- First gear of a small actuator's reduction, on the motor's shaft.
- Shaft: plain, 3.17 mm, no flat. The rear end of the shaft can be supported during fitting.
- It drives a brass wheel of 38 teeth, module 0.5, 20 degree pressure angle, profile shift −0.3 and 4 mm face width. The centres are 13 mm apart.
- The wheel can stand up to 0.5 mm either way from its nominal place along the shaft.
- 4,000 rpm in both directions; 35 mN m rated, 49 mN m at the current limit.
- Greased, in a closed case, running up to 30% of the time.
- 180 needed a year.

The centre distance settles the tooth count: 13 mm at module 0.5 is 52 teeth in all, so 14 are left for the pinion. At 20 degrees a gear with fewer than 17 teeth is undercut unless it is shifted. A shift of +0.3 cures that and balances the wheel's −0.3, so the centres stay at 13 mm.

The teeth are 5 mm long, 0.5 mm more than the wheel at each side, so the full face stays in mesh wherever the wheel stands.

With no flat on the shaft, the pinion is a press fit: a 3.15 mm bore on 3.17 mm, with 0.2 mm lead-ins at both ends. The root circle is about 6 mm, which leaves 1.45 mm of wall round the bore.

The load is small, 49 / 3.5 = 14 N at the pitch circle, but this gear turns fastest and each tooth works most often. I use 42CrMo4 against the brass. The blank is turned and bored, and the teeth are hobbed straight through.

CAD program (build123d, mm):

```python
"""Motor pinion."""

import cmath
import math
from build123d import *

MOTOR_SHAFT = 3.17
FAST_M = 0.5
FAST_PINION = 14
SHIFT, BACKLASH, PRESSURE = 0.3, 0.04, 20
PINION_BORE = MOTOR_SHAFT - 0.02
BORE_EDGE = 0.2
PINION_L = 5


def xy(p):
    return (p.real, p.imag)


def level(z):
    return Plane.XY.offset(z)


def bore(plane, places, d, depth, lead=0.0, through=False):
    """Cutters for holes that go down from a plane, with a lead-in at the mouth, and at the far end if they go through."""
    r = d / 2
    wall = [(r + lead, 0), (r, -lead)] if lead else [(r, 0)]
    wall += [(r, lead - depth), (r + lead, -depth)] if through and lead else [(r, -depth)]
    with BuildPart(mode=Mode.PRIVATE) as cutter:
        with BuildSketch(Plane.XZ):
            Polygon((0, 0), *wall, (0, -depth), align=None)
        revolve(axis=Axis.Z)
    return [plane.location * Pos(p) * cutter.part for p in places]


def tip_d(module, teeth, shift):
    return module * (teeth + 2 + 2 * shift)


def gear_outline(module, teeth, shift):
    """Involute spur teeth, the first one on +x."""
    alpha = math.radians(PRESSURE)
    base, tip = module * teeth / 2 * math.cos(alpha), tip_d(module, teeth, shift) / 2
    root = tip - 2.25 * module
    start = max(base, root)

    def flank(r, side, k=0):
        roll = math.acos(min(base / r, 1))
        half = (math.pi / 2 + 2 * shift * math.tan(alpha) - BACKLASH / module) / teeth + math.tan(alpha) - alpha - math.tan(roll) + roll
        return xy(cmath.rect(r, 2 * math.pi * k / teeth + side * half))

    with BuildLine(mode=Mode.PRIVATE) as tooth:
        for side in (-1, 1):
            ThreePointArc(flank(start, side), flank((start + tip) / 2, side), flank(tip, side))
            if root < start:
                Line(flank(root, side), flank(start, side))
        RadiusArc(flank(tip, -1), flank(tip, 1), -tip)
        RadiusArc(flank(root, 1), flank(root, -1, 1), -root)
    with BuildSketch(mode=Mode.PRIVATE) as outline:
        make_face([edge.rotate(Axis.Z, 360 * k / teeth) for k in range(teeth) for edge in tooth.edges()])
    return outline.sketch


with BuildPart() as pinion:
    extrude(gear_outline(FAST_M, FAST_PINION, SHIFT), amount=PINION_L)
    add(bore(level(PINION_L), [(0, 0)], PINION_BORE, PINION_L, BORE_EDGE, True), mode=Mode.SUBTRACT)

result = pinion.part
```
